Three places in a camera's shutter need a small peg, and I'd like one part for all of them: 180,000 a year.

Two pegs anchor pull springs on moving levers. Each lever is a stack 1.0 mm thick with a 1.3 mm hole. The springs have hooks of 0.35 and 0.4 mm wire, pull with up to 4.1 and 6 N, and lie 1.5 and 1.9 mm from the sheet. They must not slip off when the lever snaps back.

The third peg sits in a 1.0 mm plate, also with a 1.3 mm hole, and keeps the shutter case from turning. The case's 1.9 mm hole begins 1.6 mm from the plate. The hole is blind and ends 2.9 mm from the plate, so the peg must end before that.

All three sheets are 1.0 mm thick with the same hole, so one peened stud fits them all. It is cold headed from C10C steel, and its groove is rolled in.

The body is 1.8 mm across, for the case's 1.9 mm hole, and 2.7 mm long, which stops 0.2 mm short of the end of that hole. The tail is 1.2 mm and is spread to 1.8 mm behind the sheet.

The groove runs from 1.3 to 2.1 mm, down to 1.5 mm diameter. That width takes both hooks: the thin wire at 1.5 mm and the thick one at 1.9 mm. Its edges keep them on when the lever snaps back. At worst, 6 N x 1.9 mm bends the tail at about 67 MPa.

The price of sharing is that the groove also lies in the case's hole. Only some 0.4 mm of full diameter locates the case, enough for a peg that only stops it from creeping round.

The part in FreeCAD (millimetres):

```python
"""Hook stud."""

import FreeCAD as App
import Part
from FreeCAD import Vector

RELEASE_Z = (8.8, 9.6)
FINGER_T = 0.2
HOOK_NECK = 1.5


def turned(profile):
    """Revolves points (r, z) about z."""
    points = [Vector(r, 0, z) for r, z in profile]
    face = Part.Face(Part.makePolygon(points + points[:1]))
    return face.revolve(Vector(0, 0, 0), Vector(0, 0, 1), 360)


def tube(outer, inner, length):
    return Part.makeCylinder(outer / 2, length).cut(Part.makeCylinder(inner / 2, length))


def stud_tip(d, length):
    return [(0, length), (d / 2 - 0.2, length), (d / 2, length - 0.2)]


def make_stud(head, grip):
    """A stud whose tail is peened under its sheet."""
    r = head[-1][0]
    return turned(head + [(r, -grip), (1.5 * r, -grip), (1.3 * r, -grip - 0.4), (0, -grip - 0.4)])


HOOK_STUD_HEAD, HOOK_GROOVE = stud_tip(1.8, 2.7) + [(0.9, 0), (0.6, 0)], (1.3, 2.1)  # a spring's eye lies in the groove
HOOK_GRIP = RELEASE_Z[1] - RELEASE_Z[0] + FINGER_T


def hook_groove():
    return tube(3, HOOK_NECK, HOOK_GROOVE[1] - HOOK_GROOVE[0]).translated(Vector(0, 0, HOOK_GROOVE[0]))


result = make_stud(HOOK_STUD_HEAD, HOOK_GRIP).cut(hook_groove())
Part.show(result)
```
